On the left side of a wall-climbing crawler, this piece supports the outer ends of two wheel axles. Take as datum the midpoint between the axles, on the outer face of the spacer that it bolts to. The axles lie 101.25 mm to front and rear; their bearings, 42 mm outside and 12 wide, end level with that face, and end washers (25 mm) with 10 mm screw heads stand 7.5 mm beyond it. The spacer offers two 4 mm dowels at ±35, 10 up, and takes M5 screws at ±36, 5 down and 24 up. A 6 mm detent pin for a rear tool needs a hole 153 behind and 5 up. Each bearing brings up to 930 N radially and 540 N outward; no more than 10 mm is free outboard, and 40 are needed a year.

Two bearing seats must agree in position with the dowels, so I mill them in one set-up from 6061 plate.

The plate is 8 mm thick. The bearings lie inboard of it, so each sits in a boss 50 mm across and 12 deep, with a 4 mm wall. The bore is 42.015 mm, a sliding fit, because the plate goes on after the bearings. It is 12.3 deep, which leaves 0.3 mm of end float before the shoulder takes the side load.

A recess of 32 × 2.2 mm clears each turning washer. A 14 mm hole clears the screw's head and lets a key reach it with the plate in place.

Pockets 4 mm deep lighten the outer face. Ribs of 4 mm run from each axle to the rim, and the middle, where the screws clamp, stays full. The outline runs to a point at the rear to carry the detent pin's hole.

CAD program (FreeCAD, mm):

```python
"""Left outer plate."""

import FreeCAD as App
import Part
from FreeCAD import Vector

MODULE = 1.5
PINION_TEETH = 28
IDLER_TEETH = 36
AXLE_TEETH = 35
IDLER_X = MODULE * (PINION_TEETH + IDLER_TEETH) / 2
AXLE_X = IDLER_X + MODULE * (IDLER_TEETH + AXLE_TEETH) / 2
BEARING_D = 42
BEARING_W = 12
BEARING_BORE = BEARING_D + 0.015
END_FLOAT = 0.3
CASE_H = 68
PLATE_T = 8
PLATE_POCKET = 4
PLATE_RIB = 4
PLATE_SCREWS = [(x, z) for x in (-36, 36) for z in (-5, 24)]
TAIL_PIN = (153, 5)
SPACER_HALF = 42
SPACER_DOWELS = [(-35, 10), (35, 10)]
LEADS = {"ream": 0.3, "bore": 0.6}  # lead-in chamfers
Z = Vector(0, 0, 1)


def sink(shape, holes):
    """Cuts the holes in the shape."""
    for kind, d, depth, at, up in holes:
        r, lead = d / 2, LEADS.get(kind, 0)
        for p in at:
            shape = shape.cut(Part.makeCylinder(r, depth, p, -up))
            if lead:
                shape = shape.cut(Part.makeCone(r + lead, r, lead, p, -up))
            if kind == "ream":
                # Diameter and depth that are drilled before a reamer
                core, deep = round(d - 0.2, 1), depth + 1
                shape = shape.cut(Part.makeCylinder(core / 2, deep, p, -up))
    return shape


def level(points, z):
    return [Vector(x, y, z) for x, y in points]


def polygon(corners):
    """A sharp-cornered face through corners (x, y, fillet radius)."""
    points = level([c[:2] for c in corners], 0)
    return Part.Face(Part.makePolygon(points + points[:1]))


def outline(corners, height):
    """A plate through corners (x, y, fillet radius)."""
    body = polygon(corners).extrude(Z * height)
    for x, y, r in corners:
        corner = Vector(x, y, height / 2)
        edge = min(body.Edges, key=lambda e: e.CenterOfMass.distanceToPoint(corner))
        body = body.makeFillet(r, [edge])
    return body


def bar(length, width, x=0, y=0):
    """A block centred on (x, y), taller than the pockets."""
    return Part.makeBox(length, width, 2 * PLATE_T, Vector(x - length / 2, y - width / 2, 0))


AXLES = [(-AXLE_X, 0), (AXLE_X, 0)]
PLATE_OUTLINE = [(-147, 30, 4), (-147, -11, 6), (-130, -28, 6), (-76, -28, 6), (-59, -12, 10), (59, -12, 10), (76, -28, 6), (127, -28, 6), (165, 5, 7), (139, 30, 6)]
# kind, diameter, depth, places, direction out of the hole
PLATE_HOLES = [
    ("bore", BEARING_BORE, BEARING_W + END_FLOAT, level(AXLES, -BEARING_W), -Z),
    ("flat", 32, 2.2, level(AXLES, 0), -Z),
    ("drill", 14, PLATE_T - 2.2, level(AXLES, 2.2), -Z),
    ("drill", 5.5, PLATE_T, level(PLATE_SCREWS, 0), -Z),
    ("drill", 6.1, PLATE_T, level([TAIL_PIN], 0), -Z),
    ("ream", 4.03, 4.5, level(SPACER_DOWELS, 0), -Z),
    ("flat", 9.5, 3, level(PLATE_SCREWS, PLATE_T), Z),
]


def plate_pockets():
    """The cells between the rim, the spokes round each axle and the plain middle field."""
    rim = 3
    cells = polygon(PLATE_OUTLINE).makeOffset2D(-rim, 2).extrude(Z * PLATE_POCKET)
    cells = cells.translated(Z * (PLATE_T - PLATE_POCKET))
    cells = cells.common(bar(2 * (AXLE_X + 40), CASE_H))
    webs = [bar(2 * SPACER_HALF + 2, CASE_H), bar(4 * AXLE_X, PLATE_RIB)]
    for x, y in AXLES:
        webs.append(Part.makeCylinder(13, 2 * PLATE_T, Vector(x, y, 0)))
        webs.append(bar(PLATE_RIB, CASE_H, x, y))
    for s in (-1, 1):
        x, y = s * (AXLE_X - 29), 15
        spoke = bar(PLATE_RIB, 38, x, y)
        spoke.rotate(Vector(x, y, 0), Z, -s * 35)
        webs.append(spoke)
    for web in webs:
        cells = cells.cut(web)

    # All upright edges are rounded but the inward corners at the waist
    waist_y = -12 + rim
    rounded = []
    for cell in cells.removeSplitter().Solids:
        edges = []
        for e in cell.Edges:
            c = e.CenterOfMass
            at_waist = abs(c.y - waist_y) < 0.01 and 50 < abs(c.x) < 70
            if e.BoundBox.ZLength > PLATE_POCKET / 2 and not at_waist:
                edges.append(e)
        rounded.append(cell.makeFillet(3.3, edges))
    return rounded


plate = outline(PLATE_OUTLINE, PLATE_T)
for p in level(AXLES, -BEARING_W):
    plate = plate.fuse(Part.makeCylinder(BEARING_D / 2 + 4, BEARING_W, p))
plate = plate.removeSplitter()
for pocket in plate_pockets():
    plate = plate.cut(pocket)
plate = sink(plate, PLATE_HOLES)

result = plate.removeSplitter()
Part.show(result)
```
